- Job: a buffer on top of a small air gripper. The gripper hangs on a sprung rod, and the rod's guide comes down on it with a flat metal end 12 mm across. Metal must not strike metal.
- Datum: the shoulder of the holder on which it sits, a 13 mm hexagon.
- It surrounds a round boss: 8.6 mm in diameter up to 1.6 mm above the datum, then 10 mm, narrowing over the last 1.2 mm to 8.6 mm at the port face, 6.6 mm up.
- The rod, 8 mm in diameter, screws into the middle of the port face, which must stay free.
- It should go on by hand and stay on without tools or glue.
- Grippers stand 20 mm apart and are turned at set-up.
- -20 to 110 °C. 2,000 a year.

It has to be soft, bear 110 °C and stretch over the boss, so it is silicone, compression moulded in one piece.

Height is the main size. At 7 mm it stands 0.4 mm above the port face, so the guide's end lands on rubber first. The middle is open, with a 9.7 mm bore that grips the 10 mm boss lightly and leaves the port clear.

At the foot a rib narrows the bore to 8.6 mm. It is 1.4 mm high and snaps into the 1.6 mm neck under the boss, which holds the cap without glue. A lead-in at the rib's lower edge helps it over the chamfered boss.

The outside bulges from 13.8 mm at the foot to 15.2 and draws in to 12.6 at the top, with a 1 mm rounded edge. The mould parts at the bulge, so neither half has an undercut outside. At 20 mm pitch 4.8 mm stays free between caps.

CAD program (build123d, mm):

```python
"""Holder cap."""

from build123d import *

port_lead = 0.5
boss_neck_d = 8.6
cap_d, cap_foot_d, cap_belly = 15.2, 13.8, 3
cap_top_d, cap_height, cap_edge = 12.6, 7, 1
cap_bore, cap_rib_height = 9.7, 1.4


def turned(outline):
    """A solid about Z from (diameter, z) corners, closed along the axis."""
    points = [(d / 2, z) for d, z in outline]
    ends = [(0, z) for r, z in (points[-1], points[0]) if r]
    with BuildPart() as solid:
        with BuildSketch(Plane.XZ):
            with BuildLine():
                Polyline(*points, *ends, close=True)
            make_face()
        revolve(axis=Axis.Z)
    return solid.part


def cap_skin():
    """The outside of the cap."""
    with BuildPart() as skin:
        with BuildSketch(Plane.XZ) as section:
            with BuildLine():
                ThreePointArc((cap_foot_d / 2, 0), (cap_d / 2, cap_belly), (cap_top_d / 2, cap_height))
                Polyline((cap_top_d / 2, cap_height), (0, cap_height), (0, 0), (cap_foot_d / 2, 0))
            make_face()
            fillet(section.vertices().group_by(Axis.Y)[-1].sort_by(Axis.X)[-1], cap_edge)
        revolve(axis=Axis.Z)
    return skin.part


def cap_room():
    """The cap's bore, with the rib and its lead-in at the foot."""
    return turned([(boss_neck_d + 2 * port_lead, 0), (boss_neck_d, port_lead), (boss_neck_d, cap_rib_height),
                   (cap_bore, cap_rib_height), (cap_bore, cap_height)])


with BuildPart() as cap:
    add(cap_skin())
    add(cap_room(), mode=Mode.SUBTRACT)

result = cap.part
```
